Needed: 100,000 pulleys a year for the motor of a record player. All distances are from the free end of the motor's shaft, which is 2 mm thick. A flat rubber belt, 4 mm wide and 0.4 mm thick, runs with its middle 4 mm down the shaft, and a fixed floor lies 12.5 mm down. The belt drives a 200 mm drum, which must make 33 1/3 rpm when the motor makes 1,520. The torque is at most 6.3 mN m. The belt has no other guide and must stay centred. Any change of speed within a motor turn is heard as flutter, so it must stay under 0.5 percent either way. The pulley must be fixed so that its height can be set.

The ratio is 1,520 / 33.3 = 45.6. Measured to the middle of the belt, 200.4 / 45.6 - 0.4 gives a pulley of 4 mm.

At a working radius of 2.2 mm, an eccentricity of 0.01 mm already changes the speed by 0.45 percent. That rules out a moulded pulley. I turn it from free-cutting brass, with bore and running surface made in one chucking, and ream the bore to 2 mm.

The running surface is crowned, 4 mm in the middle and 3.8 mm at the belt's edges, so the belt climbs to the centre. Flanges of 7.5 mm stand either side of a 6 mm groove, with 1 mm fillets at its foot.

The lower flange is 4.5 mm high and takes an M2 set screw in a 2.75 mm wall, about seven threads. The pulley is 11.5 mm long, which leaves 1 mm above the floor when it is set flush with the shaft.

CAD program (OpenSCAD, mm):

```openscad
// Pulley. Z points towards the free end of the motor's shaft, which lies at z = 0.5.

$fn = 96;
eps = 0.01;

BELT_Z = -3.5;
BELT_W = 4;
PULLEY_D = 4;
PULLEY_Z = [BELT_Z - 7.5, BELT_Z + 4];
PULLEY_FLANGE = 7.5;
PULLEY_FILLET = 1;
CROWN = 0.1;
SHAFT_BORE = 2;
SET_SCREW_Z = PULLEY_Z[0] + 2.25;  // M2; the pulley is set flush with the shaft's end

middle = PULLEY_D / 2 + PULLEY_FILLET;
edge = middle - CROWN;
half_width = BELT_W / 2 + PULLEY_FILLET;

// where the crown runs into the fillets beside the belt
crown_radius = (pow(CROWN, 2) + pow(BELT_W / 2, 2)) / (2 * CROWN);
crown_angle = asin(BELT_W / 2 / crown_radius);

// points of an arc from angle a to angle b, without its ends if inner is true
function arc(center, r, a, b, steps, inner = false) = [
    for (i = [(inner ? 1 : 0) : steps - (inner ? 1 : 0)])
        let (t = a + (b - a) * i / steps)
            center + r * [cos(t), sin(t)]
];

module groove() {
    translate([0, 0, BELT_Z])
        rotate_extrude()
            polygon(concat(
                [[edge + 3, half_width]],
                arc([edge, BELT_W / 2], PULLEY_FILLET, 90, 180 + crown_angle, 32),
                arc([edge + CROWN - crown_radius, 0], crown_radius - PULLEY_FILLET,
                    crown_angle, -crown_angle, 24, inner = true),
                arc([edge, -BELT_W / 2], PULLEY_FILLET, 180 - crown_angle, 270, 32),
                [[edge + 3, -half_width]]
            ));
}

module set_screw() {
    translate([0, 0, SET_SCREW_Z])
        rotate([0, 90, 0])
            cylinder(h = 2 * PULLEY_FLANGE, r = 1, center = true);
}

module pulley() {
    difference() {
        translate([0, 0, PULLEY_Z[0]])
            cylinder(h = PULLEY_Z[1] - PULLEY_Z[0], d = PULLEY_FLANGE);
        groove();
        translate([0, 0, PULLEY_Z[0] - eps])
            cylinder(h = PULLEY_Z[1] - PULLEY_Z[0] + 2 * eps, d = SHAFT_BORE);
        set_screw();
    }
}

pulley();
```
